A robot's neck rises through a dished back panel. This part closes the back round it and keeps spills off the electrics. Heights are from the room's floor, x and y from the neck's axis, y to the rear.

- Two rails, tops at 59, centred at x = ±74, M4 threads at y = 0.
- The neck's foot, 124 across, is lowered through afterwards; a loose shroud then rests here at height 64.
- A 10 mm drain tube leads down at (0, -74).
- The panel is 2.5 thick. Its frame has its origin at (0, 111, 220) and slopes 16° down to the front. Ovals as height/front/rear/half width/taper: 6.5/-229/220/113/.31, 5.5/-224/214/108/.31, 1/-220/207/103/.31, -10/-217/192/98/.30, -24/-213/169/91/.29, -37/-209/143/83/.27, -46/-205/119/75/.25, -51/-201/97/67/.23, -52/-198/80/62/.22; rim -235/227/119/.31, from height 4.
- In that frame, the panel has a 162 hole centred at y = -125.4, and a 124 slot from there forward, to be filled flush.
- Painted white; 100 a year.

A level bowl must meet a sloping, curved panel. Sintered PA12 makes that shape without a tool, and it can be smoothed and painted to match.

The bowl stands on the rails, held by two M4 screws. Its wall is 168 mm inside, wider than the panel's 162 mm hole, so what runs off the panel's edge falls inside. The wall follows the panel's underside at 0.3 mm.

At the front, the bowl carries the piece of dish that the slot leaves out. It has the panel's own thickness and is 123.4 mm wide, so 0.3 mm stays free on each side.

The floor has a 126 mm hole, 1 mm clear all round the neck's foot. A lip round it rises to height 64. It holds liquid back until the drain takes it, and carries the shroud. The drain hole is 10.3 mm, to glue the tube in, and lies midway between lip and wall. Walls are 1.2 mm, as nothing heavy rests on them.

The model, in FreeCAD:

```python
"""Turret bowl. Stands on the rails and closes the back: it fills the panel's slot, catches what falls in beside the turret, and drains through the floor."""

import math
import FreeCAD as App
import Part
from FreeCAD import Vector

SHOULDER_Z = 198
RING_CENTRE, RING_SLOPE = (0, 111, 220), 16
RING_T = 4
PANEL_WALL, PANEL_FLOOR, TURRET_HOLE_D = 2.5, -52, 162
BOWL_D, BOWL_HOLE_D, BOWL_WALL, BOWL_LIP, BOWL_GAP, DRAIN_AT, DRAIN = 168, 126, 1.2, 5, 0.3, (0, -74), (10, 8, 45)
PANEL_SLOT = 124
PANEL_TOP = RING_T + PANEL_WALL
PANEL_EDGE = (-235, 227, 119, 0.31)
PANEL_ROWS = [
    (PANEL_TOP, -229, 220, 113, 0.31), (PANEL_TOP - 1, -224, 214, 108, 0.31), (1, -220, 207, 103, 0.31), (-10, -217, 192, 98, 0.30),
    (-24, -213, 169, 91, 0.29), (-37, -209, 143, 83, 0.27), (-46, -205, 119, 75, 0.25), (PANEL_FLOOR + 1, -201, 97, 67, 0.23),
    (PANEL_FLOOR, -198, 80, 62, 0.22),
]
GLUE_GAP = 0.15
CLEARANCE, PLATE_T = 15, 4  # the plate under the rails: its height over the room's floor, and its thickness
PLATE_TOP = CLEARANCE + PLATE_T
RAIL = (20, 40)
RAIL_X = 74
RING = App.Placement(Vector(*RING_CENTRE), App.Rotation(Vector(1, 0, 0), RING_SLOPE))
CLEAR = {3: 3.4, 4: 4.5, 5: 5.5, 6: 6.6, 8: 9}


def on_ring(shape):
    return shape.transformed(RING.toMatrix())


def rod(d, z0, z1, x=0.0, y=0.0):
    return Part.makeCylinder(d / 2, z1 - z0, Vector(x, y, z0))


def revolved(profile):
    """A profile of (radius, z), revolved."""
    points = [Vector(r, 0, z) for r, z in profile]
    face = Part.Face(Part.makePolygon(points + points[:1]))
    return face.revolve(Vector(0, 0, 0), Vector(0, 0, 1), 360)


AROUND = 56


def spline(points, periodic=False):
    curve = Part.BSplineCurve()
    parameters = [float(i) for i in range(len(points) + periodic)]
    curve.interpolate(Points=points, PeriodicFlag=periodic, Parameters=parameters)
    return curve.toShape()


def hoop(points):
    return Part.Wire([spline(points, periodic=True)])


def oval(height, front, rear, half, taper=0.0):
    """Points round an egg, from the tip at the rear."""
    points = []
    for k in range(AROUND):
        across, along = -math.sin(2 * math.pi * k / AROUND), math.cos(2 * math.pi * k / AROUND)
        points.append(Vector(half * across * (1 - taper * along), (front + rear + (rear - front) * along) / 2, height))
    return points


def eased(loops, steps=2):
    """More loops between the given ones, on natural cubic splines."""
    count, columns = len(loops), []
    for column in zip(*loops):
        bend, pivot = [Vector()] * count, [4.0] * count
        for i in range(1, count - 1):
            pivot[i] = 4 - (i > 1) / pivot[i - 1]
            bend[i] = (column[i - 1] - column[i] * 2 + column[i + 1]) * 6 - bend[i - 1] * (1 / pivot[i - 1])
        for i in range(count - 2, 0, -1):
            bend[i] = (bend[i] - bend[i + 1]) * (1 / pivot[i])
        between = [(i, k / steps) for i in range(count - 1) for k in range(steps)] + [(count - 2, 1.0)]
        columns.append([
            column[i] * (1 - t) + column[i + 1] * t + (bend[i] * ((1 - t) ** 3 - 1 + t) + bend[i + 1] * (t ** 3 - t)) * (1 / 6)
            for i, t in between
        ])
    return [list(loop) for loop in zip(*columns)]


def lofted(loops):
    """The solid whose two side panels flow through the loops."""
    half = AROUND // 2
    wires = [Part.Wire([spline(loop[:half + 1]), spline(loop[half:] + loop[:1])]) for loop in loops]
    return Part.makeLoft(wires, True, False, False, 8)


def ring_height(y, height):
    """z of the plane that lies a height over the ring, at this y."""
    slope = math.radians(RING_SLOPE)
    return RING_CENTRE[2] + (y - RING_CENTRE[1]) * math.tan(slope) + height / math.cos(slope)


def ring_station(y, height):
    return RING.inverse().multVec(Vector(0, y, ring_height(y, height))).y


PANEL_UNDER = PANEL_FLOOR - PANEL_WALL
TURRET_HOLE_AT = (0, ring_station(0, 2 * PANEL_FLOOR / 3))
DISH_LOOPS = eased([oval(*row) for row in PANEL_ROWS])


def under_dish(depth):
    """The loops that lie so far behind the dish's face; the end loops are only lowered."""
    top = DISH_LOOPS
    under = [[p - Vector(0, 0, depth) for p in top[0]]]
    for before, loop, after in zip(top, top[1:], top[2:]):
        moved = []
        for k, p in enumerate(loop):
            upward = (before[k] - p).normalize() + (p - after[k]).normalize()
            normal = (loop[(k + 1) % AROUND] - loop[k - 1]).cross(upward).normalize()
            moved.append(p + normal * depth)
        under.append(moved)
    under.append([p - Vector(0, 0, depth) for p in top[-1]])
    return under


def dish():
    """The whole dish with its flange and the turret's hole."""
    edge = [hoop(oval(height, *PANEL_EDGE)) for height in (RING_T, PANEL_TOP)]
    flange = Part.makeLoft(edge, True, True)
    whole = flange.fuse(lofted(under_dish(PANEL_WALL))).cut(lofted(DISH_LOOPS))
    return whole.cut(rod(TURRET_HOLE_D, PANEL_UNDER - 1, PANEL_TOP + 1, *TURRET_HOLE_AT))


def panel_slot(wide):
    corner = Vector(-wide / 2, TURRET_HOLE_AT[1] - TURRET_HOLE_D, 2 * PANEL_UNDER)
    return Part.makeBox(wide, TURRET_HOLE_D, PANEL_TOP + 1 - 2 * PANEL_UNDER, corner)


BOWL_Z = PLATE_TOP + RAIL[1]

r, hole, floor, lip = BOWL_D / 2, BOWL_HOLE_D / 2, BOWL_Z + BOWL_WALL, BOWL_Z + BOWL_LIP
wall = revolved([
    (hole, BOWL_Z), (r + BOWL_WALL, BOWL_Z), (r + BOWL_WALL, SHOULDER_Z), (r, SHOULDER_Z),
    (r, floor), (hole + BOWL_WALL, floor), (hole + BOWL_WALL, lip), (hole, lip),
])
wall = wall.cut(on_ring(Part.makeBox(400, 400, 100, Vector(-200, -300, 0))))

# The wall stays clear of the panel, but reaches into the filler in the panel's slot
slot = panel_slot(PANEL_SLOT - 2 * BOWL_GAP)
wall = wall.cut(on_ring(lofted(under_dish(PANEL_WALL + BOWL_GAP)).cut(slot)))
wall = wall.cut(on_ring(lofted(under_dish(PANEL_WALL / 2))))
filler = on_ring(dish().common(slot))

bowl = wall.fuse(filler).removeSplitter()
bowl = bowl.cut(rod(DRAIN[0] + 2 * GLUE_GAP, BOWL_Z, floor, *DRAIN_AT))
for x in (RAIL_X, -RAIL_X):
    bowl = bowl.cut(rod(CLEAR[4], BOWL_Z, floor, x))

result = bowl
Part.show(result)
```
